- Makes the electrical contact under a toy's push button and springs the button back.
- Datum: the top of a 1.2 mm circuit board, on the key's axis.
- Two open contact pads lie on the board at the centre; a bought carbon pill, 3.5 mm across and 0.5 thick, has to bridge them.
- Board holes for holding it: 1.2 mm, 4.25 mm either side of the axis. About 8 mm is free behind the board.
- The button's stem rests 4.1 mm above the board and travels 1.5 mm. Pressed at its edge, the button moves the stem only 0.6 mm, and that must close the contact.
- No rattle on release; a baby's press of 3 N must do.
- On one board it stands in a round opening of 10.6 mm.
- Three per toy, 180,000 a year.

Spring, key and seat can be one piece of silicone, compression moulded over the carbon pill. A sloping web, 0.7 mm across, folds under the press and pushes back afterwards; its force at 3 N still has to be tested.

The dome is 4.4 mm high, so the stem at 4.1 preloads it by 0.3 mm and the button can't rattle. The pill hangs 0.75 mm over the pads, which leaves 0.45 mm of travel to contact, inside the 0.6 mm of an edge press. Beyond that the silicone above the pill is squeezed until the button reaches its own stop.

The base is a 10 mm ring, which fits the opening. Two shallow vents under it let the air out.

For fastening, two 1.3 mm pegs grip in the 1.2 mm holes. They end in 1.7 mm barbs and thin tails: the assembler pulls the tails until the barbs stand behind the board. No glue gets near the contacts.

The part in CadQuery (millimetres):

```python
"""Key dome."""

import cadquery as cq

DOME_D = 10.0
DOME_BORE = 7.2
DOME_BASE = 1.0
DOME_KEY_D = 4.6
DOME_H = 4.4
DOME_WEB = 0.7
DOME_KNEE = 2.3
PILL_D, PILL_T, PILL_GAP = 3.5, 0.5, 0.75
PEG_D = 1.3
PEG_BARB = 1.7
PEG_H = 3.0
PEG_AT = 4.25
PEG_TAIL = (0.9, 4.5)  # diameter and length of the end that a peg is pulled in by
BOARD_T = 1.2


def make_key_dome():
    """It stands on its board at z = 0. The sloping web folds, and springs the button back."""
    key, bore, under = DOME_KEY_D / 2, DOME_BORE / 2, PILL_GAP + PILL_T / 2
    dome = (
        cq.Workplane("XZ")
        .polyline([
            (0, PILL_GAP + PILL_T), (PILL_D / 2, PILL_GAP + PILL_T), (PILL_D / 2, under), (key - 0.1, under),
            (key, DOME_KNEE), (bore, DOME_BASE - 0.2), (bore, 0), (DOME_D / 2, 0), (DOME_D / 2, DOME_BASE),
            (bore + DOME_WEB, DOME_BASE), (key, DOME_KNEE + 1.5 * DOME_WEB), (key - 0.1, DOME_H), (0, DOME_H),
        ])
        .close()
        .revolve(360, (0, 0, 0), (0, 1, 0))
    )
    dome = dome.cut(cq.Workplane("XY").box(1.2, DOME_D + 1, 0.3, centered=(True, True, False)))  # air vents

    # pegs, which are pulled by their tails until their barbs stand behind the board
    peg = (
        cq.Workplane("XZ")
        .polyline([
            (0, 0), (PEG_D / 2, 0), (PEG_D / 2, -BOARD_T - 0.2), (PEG_BARB / 2, -BOARD_T - 0.2),
            (PEG_TAIL[0] / 2, -PEG_H), (PEG_TAIL[0] / 2, -PEG_H - PEG_TAIL[1]), (0, -PEG_H - PEG_TAIL[1]),
        ])
        .close()
        .revolve(360, (0, 0, 0), (0, 1, 0))
    )
    for x in (-PEG_AT, PEG_AT):
        dome = dome.union(peg.translate((x, 0, 0)))
    return dome


result = make_key_dome()
```
